Three round leads of 4 mm diameter, already fitted with plugs, leave the power electronics' housing of a robot that works in spray. Two of these parts, laid round the leads from either side, must close the opening; that makes 80 a year. They sit in a socket 28 mm long, 13 mm high and 5 mm deep, with 1 mm corner radii. A ledge behind and a screwed frame in front each overlap the socket's edge by 1 mm. It must be possible to open the seal and change a lead, at 0 to 50 °C.

Since the plugs are already on, the seal has to split along the line of the leads. Each half is a flat strip of EPDM, a rubber that stands water and weather. It is laser-cut from 5 mm sheet, the socket's depth, so no mould is needed.

Sealing comes from making the halves too large. Each is 7.3 mm high, so a pair of 14.6 mm is pressed into 13 mm: 11% across the joint, which closes the rubber on the leads and on itself. The length of 28.6 mm gives 0.6 mm of squeeze on the ends.

Three half-round notches of 4 mm lie on the joint, 8 mm apart, which leaves 4 mm of rubber between leads. The two outer corners are rounded to 1 mm to match the socket. Both halves are the same part, turned over.

The part in OpenSCAD (millimetres):

```openscad
// Short comb.

$fn = 96;

entry_r = 1;
comb = [28.6, 7.3];
comb_t = 5;
short_comb = [3, 4, 8];  // count, diameter, pitch

// One of a pair, at its free size; their joint lies on y = 0, with half a hole for each lead.
module comb_outline(count, diameter, pitch) {
    difference() {
        hull() {
            translate([-comb.x / 2, 0])
                square([comb.x, comb.y - entry_r]);
            for (side = [-1, 1])
                translate([side * (comb.x / 2 - entry_r), comb.y - entry_r])
                    circle(r = entry_r);
        }
        for (i = [0 : count - 1])
            translate([(i - (count - 1) / 2) * pitch, 0])
                circle(d = diameter);
    }
}

linear_extrude(height = comb_t)
    comb_outline(short_comb[0], short_comb[1], short_comb[2]);
```
